A drone's arm folds at a joint that must be stiff in flight. Closed, the two halves form one outer cone: 34 mm across at 14 mm on the body side of the fold, narrowing by 1 in 12 on the diameter toward the arm, and ending 12.5 mm beyond the fold. We need the ring that seats on this cone and bridges the fold, carrying 29 N·m of bending.

It lives inside a hand-turned plastic sleeve with a 35.9 mm bore. Three 2 mm pins in the sleeve, 10 mm beyond the fold, reach in to 17 mm from the axis and draw the ring off. The sleeve must be able to turn while the ring stays put, and to float at least 1 mm each way along it. A 60 N spring pushes on the arm-side end. Spray and grit get in. Make 200 a year.

Everything depends on a true cone, so the liner is turned from 7075-T6 with cone and outside in one chucking. It is 28 mm long and covers both halves, but each half has only about 12.5 mm of seat in which to pass on the whole bending; 29 N·m then becomes about 3.5 kN at each end of that seat, taken over two thirds of its length.

The bore follows the 1 in 12 cone with 0.05 mm added on the diameter for hard anodising and a PTFE coat. The anodising resists grit, and the PTFE lets a hand draw the liner off a taper that locks itself. A wider mouth, 34.5 mm, finds the joint.

Outside it is 35.6 mm, loose in the sleeve. The pins ride in a groove all round, so the sleeve can turn without the liner. At 4.5 mm wide it gives 1.25 mm of float each way. It is only 0.9 deep, as the wall under it is already down to 0.8.

The part in FreeCAD (millimetres):

```python
"""Sleeve liner."""

import FreeCAD as App
import Part
from FreeCAD import Vector

SIDES = (-1, 1)
HINGE_D = 34
CONE_START, CONE_TAPER = -14, 1 / 12  # one cone over fork and tongue, which are paired in a ring gauge; the sleeve's liner seats on it without play
SLEEVE_D = 41
LINER_D = 35.6
LINER_MOUTH = 34.5
LINER_START = -14.5
LINER_END = 13.6
LINER_PIN_X = 10
LINER_GROOVE = (33.8, 4.5)
LINER_COAT = 0.05  # room on the cone's diameter for the liner's hard anodising and its PTFE, which lets a hand draw it off


def cone(x):
    """The fold's diameter."""
    return HINGE_D - (x - CONE_START) * CONE_TAPER


def cylinder_x(d, start, end):
    """A cylinder along x."""
    return Part.makeCylinder(d / 2, end - start, Vector(start, 0, 0), Vector(1, 0, 0))


LINER_INSIDE = [(LINER_MOUTH, LINER_START), *[(cone(x) + LINER_COAT, x) for x in (LINER_START + 1.5, LINER_END)]]
LINER_SPAN = [LINER_PIN_X + s * LINER_GROOVE[1] / 2 for s in SIDES]

liner = cylinder_x(LINER_D, LINER_START, LINER_END)
for (d1, x1), (d2, x2) in zip(LINER_INSIDE, LINER_INSIDE[1:]):
    liner = liner.cut(Part.makeCone(d1 / 2, d2 / 2, x2 - x1, Vector(x1, 0, 0), Vector(1, 0, 0)))

groove = cylinder_x(SLEEVE_D, *LINER_SPAN).cut(cylinder_x(LINER_GROOVE[0], *LINER_SPAN))
liner = liner.cut(groove)

result = liner
Part.show(result)
```
